Distances run along the shaft from the point where two bevel gear axes cross.
- Job: carries the drive from a bevel gear to a spur wheel inside a robot's wrist.
- Bevel gear: 17 mm bore from 19.5 to 54 mm, keyway for a 5 × 5 × 16 key.
- Spur wheel: 15 mm bore from 90 to 124 mm, same key. It comes in a cover that is pushed on last, after the shaft is in.
- Both gears have their own bearings.
- An 18 mm shaft turns across the crossing point.
- The space between the gears is at least 48 mm across.
- Torque 17.4 N m, 43.5 at peak, reversing; 1,870 rpm, in grease.
- 1,000 a year.

The gears bring their own bearings, so the shaft only has to transmit torque and keep them apart. A 22 mm middle part from 54 to 90 mm gives each gear a shoulder.

The two ends need different fits. The bevel gear is pressed on, 0.02 mm tight. The spur wheel arrives with the cover, so its seat is 0.04 mm under 15 mm and slides in. The shaft starts at 22 mm, 13 mm clear of the crossing shaft, and ends at 120 mm, inside the wheel.

The 15 mm end is the weakest. Taking only the 12 mm left under its keyway, 43.5 N m gives 128 MPa of shear, which C45 bears without hardening. The key there is loaded harder, with about 260 MPa on its side at peak, so it is the piece to watch.

The shaft is turned, with ground seats. Both keyways face the same way and are milled in one clamping.

CAD program (FreeCAD, mm):

```python
"""Centre shaft."""

import FreeCAD as App
import Part
from FreeCAD import Vector

TIGHT = 0.02
SLIP = 0.04
LEAD_IN = 0.5
KEY_DEPTH = {5: 3}  # DIN 6885, by width: in the shaft


def key_seat(width, length, shaft, z):
    """A keyway milled into a shaft along z, on its +x side."""
    depth = KEY_DEPTH[width]
    x, r = shaft / 2 - depth, width / 2
    z0, z1 = z - length / 2 + r, z + length / 2 - r
    outline = Part.Wire([
        Part.LineSegment(Vector(x, r, z0), Vector(x, r, z1)).toShape(),
        Part.Arc(Vector(x, r, z1), Vector(x, 0, z1 + r), Vector(x, -r, z1)).toShape(),
        Part.LineSegment(Vector(x, -r, z1), Vector(x, -r, z0)).toShape(),
        Part.Arc(Vector(x, -r, z0), Vector(x, 0, z0 - r), Vector(x, r, z0)).toShape(),
    ])
    return Part.Face(outline).extrude(Vector(depth + 1, 0, 0))


INNER_D = 17
SMALL_MITRE_HUB = 54
COLLAR_D = 22
KEY_L = 16
SMALL_KEY_Z = 38
SIDE_WHEEL_BORE, SIDE_WHEEL_Y = 15, -90
SIDE_KEY_Z = 104


def stub_shaft(fit):
    """From a small mitre gear to a side wheel, in the mitre gear's frame."""
    z0, z1, z2, z3 = 22, SMALL_MITRE_HUB, -SIDE_WHEEL_Y, 120
    r0, r1, r2 = (INNER_D + TIGHT) / 2, COLLAR_D / 2, (SIDE_WHEEL_BORE + fit) / 2
    # radius and height, with a lead-in on each outside corner
    profile = [
        (0, z0),
        (r0 - LEAD_IN, z0), (r0, z0 + LEAD_IN), (r0, z1),
        (r1 - LEAD_IN, z1), (r1, z1 + LEAD_IN), (r1, z2 - LEAD_IN), (r1 - LEAD_IN, z2),
        (r2, z2), (r2, z3 - LEAD_IN), (r2 - LEAD_IN, z3),
        (0, z3),
    ]
    points = [Vector(r, 0, z) for r, z in profile]
    face = Part.Face(Part.makePolygon(points + points[:1]))
    shaft = face.revolve(Vector(0, 0, 0), Vector(0, 0, 1), 360)
    shaft = shaft.cut(key_seat(5, KEY_L, INNER_D, SMALL_KEY_Z))
    return shaft.cut(key_seat(5, KEY_L, SIDE_WHEEL_BORE, SIDE_KEY_Z))


result = stub_shaft(-SLIP)
Part.show(result)
```
